A small underwater vehicle carries its gripper in an anodised tube below the skid. This part is the upper half of the clamp that holds the tube. Datum: the tube's axis, z up, y across, mm.

- Tube: 24 across. It must not be scratched.
- Skid: flat underside at z = 17.5, with two #6-32 tapped holes at y = ±8, for screws 9.5 long with heads 6.9 × 2.5. At these holes the plate is 7.5 thick.
- Lower half: its top is at z = −0.4. Two M3 × 16 screws at y = ±14.7 come up through it from z = −6.
- Load: 1 kg in the jaws, 137 ahead of the clamp, is 1.35 N m.
- Ballast pods leave 104 of width.
- Salt water and grit. One to a vehicle, 300 a year.

The tube's anodised skin calls for something softer that does not corrode, so the base is acetal. It is a plain block, 24 long, 37 wide and 17.1 high, milled from plate without a tool.

Half of the 24 bore lies in it. The block ends 0.4 above the axis, which leaves 0.8 between the halves, so the screws squeeze the tube before the halves meet.

The skid screws go in from the bore's side. Their 7.5 counterbores leave a 2.5 floor, so a 9.5 screw reaches 7 into the skid and its head stays clear of the tube. The load tips the block about its rear edge, 12 mm behind the screws: 9.8 × (137 + 12) / 12 = 122 N, or 61 N a screw. Under a head that is 61 / (π × 6.9 × 2.5) = 1.1 MPa of shear.

The M3 screws have 9.6 of thread in the acetal. The upright corners are cut off by 4 mm.

CAD program (CadQuery, mm):

```python
"""Clamp base."""

import cadquery as cq

AXIS_HEIGHT = 93.5  # hull and side shafts above the soles
SKID_Z = 34
SKID_SCREW_Y = 8
GRIPPER_Z = 16.5 - AXIS_HEIGHT
BARREL_D = 24
CLAMP_L = 24
CLAMP_W = 37
CLAMP_GAP = 0.4
CLAMP_SCREW_Y = 14.7
CLAMP_FLOOR = 2.5
CLAMP_CORNER = 4
CLAMP_BASE_H = SKID_Z - AXIS_HEIGHT - GRIPPER_Z
SIDES = (-1, 1)  # port, starboard


def bore(d, depth, at):
    return cq.Workplane("XY").pushPoints(at).circle(d / 2).extrude(depth)


CLAMP_SCREWS, CLAMP_FEET = [(0, s * CLAMP_SCREW_Y) for s in SIDES], [(0, s * SKID_SCREW_Y) for s in SIDES]

base = (
    cq.Workplane("XY", origin=(0, 0, CLAMP_GAP))
    .box(CLAMP_L, CLAMP_W, CLAMP_BASE_H - CLAMP_GAP, centered=(True, True, False))
    .edges("|Z")
    .chamfer(CLAMP_CORNER)
    .cut(cq.Workplane("YZ").circle(BARREL_D / 2).extrude(CLAMP_L, both=True))
    .cut(bore(3, CLAMP_BASE_H, CLAMP_SCREWS))
    .cut(bore(3.8, CLAMP_BASE_H, CLAMP_FEET))
    .cut(bore(7.5, CLAMP_BASE_H - CLAMP_FLOOR, CLAMP_FEET))
)

result = base
```
